Background: a wing flap turns on a pin in three fixed lugs, and this is the middle one. 48 are needed a year.

Datum: the hinge axis, x forward, z up.

- Pin bush: 7 mm outside, 5 mm long, with an 11 mm flange, pressed in.
- The flap's ribs leave 7.4 mm between them for lug and flange. Its nose is round about the hinge, with a radius of about 22 mm.
- A 6 mm plywood web stands from x = 28 to 34. An opening may be cut in it, but no more than 15 mm high.
- Ahead of the web there is free room to x = 75 between the wing's skins. Their insides lie at about z = +29 and -25 at x = 34, and +35 and -28 at x = 70.
- Load: 100 N up or down at the pin, with the flap anywhere from 0 to 30°.
- Outdoor use.

A load of 100 N at the pin has to end in thin skins, not in a 6 mm web. So the lug passes through the web and ends in a short rib, bonded to both skins.

It is one flat piece of 4.76 mm 6061-T6, laser cut. The tongue is 14 mm high. Where it leaves the web's front face it bends with 100 x 34 = 3.4 N m, which is 22 MPa. The head is 36 mm long and fills the section less 0.1 mm of glue on each side. Its two bonded edges of 171 mm² take the moment at about 0.5 MPa.

The eye has a radius of 7 mm, which leaves 3.5 mm round the bush and stays well inside the flap's nose. Its 7 mm hole is reamed for the press fit. A 22 mm hole lightens the head, where the stress is low.

The model, in build123d:

```python
"""Flap lug 2, drawn flat about the hinge axis: x runs forward, y is the brief's z, and z runs along the pin."""

import math
from typing import Callable, NamedTuple
from build123d import *

BOND = 0.1  # glue line between skins and what they cover
BUTT = 0.18  # glue line where two skins meet edge to edge
PLY = 6
PLATE = 4.76
NUT_PLATE_HOLE = 6.5
ROOT_CHORD = 592
TIP_CHORD = 316
WING_DEPTH, WING_CAMBER, WING_WALL = 0.16, 0.028, 1.5
PANEL = 2590
WING_HINGE = 0.75  # share of the chord
FLAP_ENDS = (104, 874)  # along the hinge line
FIN_FOOT = 30
FIN_TOP = 690
FIN_HALF = 21
TAIL_WALL = 1.2
FIN_NOSE, FIN_TAIL = (-3457, -3630), (-4011, -3980)  # at the foot and at the top
STAB_NOSE = -3563
STAB_CHORD = 356
STAB_HALF = 20
STAB_WALL = 1.1
ELEVATOR_X = -3832
ELEVATOR_END = 578
BUSH_D = 7
BUSH_FLANGE = 1
LUG_R = 7
SPAR_AHEAD = 28
TRIM_R = 3.2
LUG_STEP = PLY / 2 + 0.3 + BUSH_FLANGE + PLATE / 2  # from a rib to its lug
COLLAR_WIDTH = 6
LUG_HEAD, ELEVATOR_LUG_HEAD = 36, 45
LINK = 115
ARM_T = 4
ARM_FACE = 20
HORN_ROOT = (-20, -2)
WING_HATCH_X, TAIL_HATCH_X, HATCH_Y, HATCH_SCREW_XS = (-41, 81), (-30, 60), (-58, 86), (-18, 46)  # about the servo's shaft and its seat


def sin(degrees):
    return math.sin(math.radians(degrees))


def cos(degrees):
    return math.cos(math.radians(degrees))


def frame_at(origin, x_dir, z_dir):
    return Location(Plane(origin, x_dir, z_dir))


def spot(place, x=0, y=0, z=0):
    return (place * Pos(x, y, z)).position


def circles(d, points, mode=Mode.SUBTRACT):
    """Round holes in the sketch that is being drawn."""
    add([Face(Wire.make_circle(d / 2, Plane((x, y, 0)))) for x, y in points], mode=mode)


def oblong(x, y):
    """The rectangle within these limits."""
    return Face(Wire.make_polygon([(x[0], y[0]), (x[1], y[0]), (x[1], y[1]), (x[0], y[1])][:: 1 if (x[1] - x[0]) * (y[1] - y[0]) > 0 else -1]))


def upward(wire):
    face = Face(wire)
    return face if face.normal_at().Z > 0 else -face


def outline(points):
    return upward(Wire.make_polygon(points))


def rounded_off(face, radius):
    return face.fillet_2d(radius, face.vertices())


def flat(sketch, thickness):
    """A piece cut from sheet; its middle plane is z = 0."""
    with BuildPart() as piece:
        extrude(sketch, amount=thickness / 2, both=True)
    return piece.part


UP, DOWN, FORWARD, AFT, LEFT, RIGHT = (Vector(v) for v in ((0, 0, 1), (0, 0, -1), (1, 0, 0), (-1, 0, 0), (0, 1, 0), (0, -1, 0)))
UPRIGHT = Rot(90, 0, 0)  # a flat piece stands in the XZ plane
SPANWISE = Rot(-90, 0, 0)  # z turns to y


def thickness_form(s):
    """Half the thickness of a NACA four-digit section, as a share of its largest."""
    return 10 * (0.2969 * math.sqrt(s) - 0.126 * s - 0.3516 * s**2 + 0.2843 * s**3 - 0.1036 * s**4)


def camber_form(s):
    return 1 - ((s - 0.4) / (0.4 if s < 0.4 else 0.6)) ** 2


class Foil(NamedTuple):
    nose: float
    chord: float
    half: float
    camber: float = 0

    def point(self, s, side, grow=0):
        """The point at the share s of the chord, above (1), below (-1) or midway (0), grown outward."""
        at = lambda u: Vector(self.nose - u * self.chord, self.camber * camber_form(u) + side * self.half * thickness_form(u))
        if s == 0:
            return Vector(self.nose + grow, 0)
        way = (at(s + 1e-6) - at(s - 1e-6)).normalized()
        return at(s) + Vector(way.Y, -way.X) * side * grow

    def height(self, x, side):
        return self.point((self.nose - x) / self.chord, side).Y

    def wire(self, grow=0, rear=None):
        """The outline in the XY plane: cut off square at x = rear, or else with a sharp or, if grown, round trailing edge."""
        end = 1 if rear is None else (self.nose - rear) / self.chord
        upper, lower = ([self.point(end * (1 - cos(4.5 * k)), side, grow) for k in range(21)] for side in (1, -1))
        if rear is not None:
            upper[-1], lower[-1] = Vector(rear, upper[-1].Y), Vector(rear, lower[-1].Y)
        edges = [Edge.make_spline(upper[::-1] + lower[1:], parameters=list(range(41)))]
        if rear is not None:
            edges.append(Edge.make_line(lower[-1], upper[-1]))
        elif grow:
            edges.append(Edge.make_three_point_arc(lower[-1], (self.nose - self.chord - grow, 0), upper[-1]))
        return Wire(edges)

    def rib(self, rear=None, gap=BOND):
        """The face of a rib that lies inside the skin."""
        return upward(self.wire(-gap, self.nose - 0.94 * self.chord if rear is None else rear))


def wing_foil(span):
    chord = ROOT_CHORD + (TIP_CHORD - ROOT_CHORD) * span / PANEL
    return Foil(chord / 4, chord, chord * WING_DEPTH / 2, chord * WING_CAMBER)


def fin_foil(height):
    nose, tail = (a + (b - a) * (height - FIN_FOOT) / (FIN_TOP - FIN_FOOT) for a, b in (FIN_NOSE, FIN_TAIL))
    return Foil(nose, nose - tail, FIN_HALF)


def stab_foil(y=0):
    return Foil(STAB_NOSE, STAB_CHORD, STAB_HALF)


def slot(place, length, width):
    """A slot along the x of a frame, as seen along z."""
    with BuildSketch() as sketch:
        with Locations(Pos(place.position.X, place.position.Y) * Rot(0, 0, place.orientation.Z)):
            SlotOverall(length, width)
    return sketch.face()


class Surface(NamedTuple):
    """A flap, aileron, rudder or elevator. line: the hinge's frame on its wing, fin or stabilizer, with y along the pin."""

    foil_at: Callable
    line: Location
    ends: tuple
    middle: float  # station of the middle rib; on a linked surface the horn stands there
    horn: float = None  # station of the link
    tilt: float = 0  # its trailing edge hangs so many degrees, with the camber

    def room(self, x, y, side):
        """How far the inside of the fixed skin lies above or below the hinge line."""
        p = spot(self.line, x, y)
        return self.foil_at(p.Y).height(p.X, side) - p.Z

    def radius(self, y):
        return (self.room(0, y, 1) - self.room(0, y, -1)) / 2

    def chord(self, y):
        p = spot(self.line, 0, y)
        foil = self.foil_at(p.Y)
        return p.X - foil.nose + foil.chord

    def wedge(self, y):
        return math.degrees(math.asin(self.radius(y) / self.chord(y)))

    def wire(self, y, grow=0):
        """A round nose about the pin, and two flat flanks."""
        r, c, a = self.radius(y) + grow, self.chord(y), self.wedge(y)
        touch = [Vector(-r * sin(a), side * r * cos(a)) for side in (1, -1)]
        tail = [Vector(-c - grow * sin(a), side * grow * cos(a)) if grow > 0 else Vector(-c - grow / sin(a), 0) for side in (1, -1)]
        edges = [Edge.make_line(tail[0], touch[0]), Edge.make_three_point_arc(touch[0], (r, 0), touch[1]), Edge.make_line(touch[1], tail[1])]
        return Wire(edges + [Edge.make_three_point_arc(tail[1], (-c - grow, 0), tail[0])] if grow > 0 else edges)

    def body(self, grow=0, past=0):
        return Solid.make_loft([Pos(0, y, 0) * UPRIGHT * self.wire(y, grow) for y in (self.ends[0] - past, sum(self.ends) / 2, self.ends[1] + past)])

    def ribs(self):
        return self.ends[0] + PLY / 2, self.middle, self.ends[1] - PLY / 2

    def lugs(self):
        """Station of each hinge lug, and the way to the rib beside it; the pin's collar lies between the last one and its rib."""
        first, middle, last = self.ribs()
        return [(first + LUG_STEP, -1), (middle + LUG_STEP, -1), (last - COLLAR_WIDTH - LUG_STEP, 1)]

    def twins(self):
        """Stations of the ribs on the lugs' other sides."""
        return [y - way * LUG_STEP for y, way in self.lugs()]

    def guides(self):
        """Start and end of the two tubes that lead the pin from lug to lug."""
        first, middle, last = self.twins()
        stop = self.middle - PLY / 2 if self.horn is None else self.horn - PLATE
        return [(start + PLY / 2 + BOND, end - BOND) for start, end in ((first, stop), (middle, last - PLY / 2))]

    def notches(self, side):
        """For the lugs, the key of the collar's screw, and the horn; an aileron's skins serve on both sides."""
        *lugs, last = (y for y, _ in self.lugs())
        cuts = [slot(Pos(24, y), 50, 8) for y in lugs] + [rounded_off(oblong((-5, 49), (last - 4, last + 4 + COLLAR_WIDTH)), TRIM_R)]
        if self.horn is not None and (side < 0 or self.foil_at is wing_foil):
            cuts.append(rounded_off(oblong((HORN_ROOT[0] - 4, 49), (self.horn - PLATE - 1, self.horn + 1)), TRIM_R))
        return cuts

    def servo(self):
        """The servo's frame: ahead of the horn, or else on the hinge line at the inner end."""
        return (Pos(LINK, self.horn - ARM_FACE, 0) if self.horn is not None else Pos(0, self.ends[0] - ARM_FACE, 0)) * SPANWISE

    def arm_slot(self):
        return slot(self.line * Pos(LINK, self.horn - ARM_T / 2, 0), 46, 8)

    def wall(self):
        return {wing_foil: WING_WALL, fin_foil: TAIL_WALL, stab_foil: STAB_WALL}[self.foil_at]

    def hatch(self, inset=0):
        """The opening in the lower skin through which the servo is changed."""
        (rear, front), (inner, outer) = WING_HATCH_X if self.foil_at is wing_foil else TAIL_HATCH_X, HATCH_Y
        corners = ((rear + inset, inner + inset), (front - inset, inner + inset), (front - inset, outer - inset), (rear + inset, outer - inset))
        face = outline([tuple(spot(self.line, LINK + x, self.horn - ARM_FACE + y))[:2] for x, y in corners])
        return face.fillet_2d(6 - inset, face.vertices())

    def hatch_seats(self):
        """Frames on the inside of the skin at both ends of the hatch: x points onto the hatch, z out of the skin."""
        skin, seats = lambda x, y: Vector(x, y, self.room(x, y, -1)), []
        for end, way in zip(HATCH_Y, (1, -1)):
            for x, y in ((LINK + u, self.horn - ARM_FACE + end) for u in HATCH_SCREW_XS):
                along = skin(x, y + way) - skin(x, y)
                seats.append(frame_at(skin(x, y), along, (skin(x + 1, y) - skin(x - 1, y)).cross(along) * -way))
        return seats

    def hatch_screws(self):
        return [seat * Pos(NUT_PLATE_HOLE, 0, self.wall()) for seat in self.hatch_seats()]


def wing_hinge(span):
    p = wing_foil(span).point(WING_HINGE, 0)
    return Vector(p.X, span, p.Y)


def halfway(ends, thickness):
    """The station of a middle rib, or horn, that makes both guides equally long."""
    return (sum(ends) - COLLAR_WIDTH - PLY + thickness) / 2 - LUG_STEP


HINGE_WAY = (wing_hinge(PANEL) - wing_hinge(0)).normalized()
WING_LINE = frame_at(wing_hinge(0), HINGE_WAY.cross(UP), HINGE_WAY.cross(UP).cross(HINGE_WAY))
WING_TILT = math.degrees(math.atan2(WING_CAMBER * camber_form(WING_HINGE), 1 - WING_HINGE))
FLAP = Surface(wing_foil, WING_LINE, FLAP_ENDS, halfway(FLAP_ENDS, PLY), None, WING_TILT)
ELEVATOR_MIDDLE = halfway((-ELEVATOR_END, ELEVATOR_END), PLATE)
ELEVATOR = Surface(stab_foil, Pos(ELEVATOR_X, 0, 0), (-ELEVATOR_END, ELEVATOR_END), ELEVATOR_MIDDLE, ELEVATOR_MIDDLE + PLY / 2)


def between_skins(surface, xs, ys, gap=BOND):
    """The face that fills the section between these limits of the hinge's frame, with x counted from the servo's shaft."""
    shaft, stations = surface.servo().position.X, [xs[0] + (xs[1] - xs[0]) * k / 6 for k in range(7)]
    upper, lower = ([(x - shaft, side * (min(side * surface.room(x, y, side) for y in ys) - gap)) for x in stations] for side in (1, -1))
    return upward(Wire([Edge.make_spline(upper), Edge.make_line(upper[-1], lower[-1]), Edge.make_spline(lower[::-1]), Edge.make_line(lower[0], upper[0])]))


surface = FLAP
number = 1

back, (y, _) = SPAR_AHEAD + PLY, surface.lugs()[number]
length, gap = (ELEVATOR_LUG_HEAD, BUTT) if surface is ELEVATOR else (LUG_HEAD, BOND)
head = between_skins(surface, (back, back + length), (y - PLATE / 2, y + PLATE / 2), gap)
with BuildSketch() as lug:
    Circle(LUG_R)
    add([oblong((0, back), (-LUG_R, LUG_R)), Pos(surface.servo().position.X, 0) * head])
    circles(BUSH_D, [(0, 0)])
    x = back + length * 0.55
    top, bottom = surface.room(x, y, 1), surface.room(x, y, -1)
    circles(min(round(top - bottom - 16), 22), [(x, (top + bottom) / 2)])

result = flat(lug.sketch, PLATE)
```
